The knife unit of a meat slicer slides on two parallel rods to set the slice. Design the rod.

- Datum: the rear face of the unit's 2 mm back plate, to which the rod's front end is fixed. The plate has a 4.5 mm hole for it, reached from the front.
- Two fixed bronze bushes of 8.07 mm bore carry each rod. At a 3 mm slice they lie 34 to 40 mm and 152 to 158 mm behind the datum.
- The unit moves 7 mm forward for a 10 mm slice, and the rod must still fill both bushes.
- At a 0.5 mm slice, 2.5 mm back, the rod must stop against a fixed wall. At the 3 mm setting that wall is 169.3 mm behind the datum, where the rod's edge meets it.
- Load on each rod: 15 N across it, 50 mm ahead of the front bush.
- Fat, steam and detergent.
- 300 a year.

Ground 5/16 inch bar measures 7.94 mm and runs in the 8.07 mm bushes with 0.13 mm of play. No turning or grinding is needed on the diameter: the bar is sawn to length and tapped. Stainless 304 stands the fat and the detergent.

The length does two jobs. At 166.8 mm the rod meets the wall after 2.5 mm of backward travel, which is the thinnest slice. At the thickest, the rear bush ends 165 mm behind the plate, so the rod still passes through it by 1.8 mm.

One M4 thread, 10 mm deep in the front end, takes a screw through the plate. Bending is slight: 15 N x 50 mm on 49 mm³ is 15 MPa.

CAD program (CadQuery, mm):

```python
"""Guide rod. z runs backward along it, and the back plate's rear face, the brief's datum, lies at z = 16."""

import cadquery as cq

PITCH = {3: 0.5, 4: 0.7, 5: 0.8, 6: 1, 8: 1.25, 10: 1.5, 12: 1.75}
BACK_PLATE_W = 14
GUIDE_ROD_END = 182.8  # the rods stop on the fixed wall at the thinnest slice, which keeps the blade off the bar that rides on the meat


def tap(level, d, depth):
    """A tapped hole from that level up along z, which ends in a drill's point."""
    core = (d - PITCH[d]) / 2
    end = depth + 3 * PITCH[d]
    return (
        cq.Workplane("XZ", origin=(0, 0, level))
        .polyline([(0, 0), (d / 2, 0), (d / 2, depth), (core, depth), (core, end), (0, end + 0.6 * core)])
        .close()
        .revolve(360, (0, 0, 0), (0, 1, 0))
    )


rod = (
    cq.Workplane("XY", origin=(0, 0, BACK_PLATE_W + 2))
    .circle(7.94 / 2)  # 5/16 inch ground bar
    .extrude(GUIDE_ROD_END - (BACK_PLATE_W + 2))
    .cut(tap(BACK_PLATE_W + 2, 4, 10))
)

result = rod
```
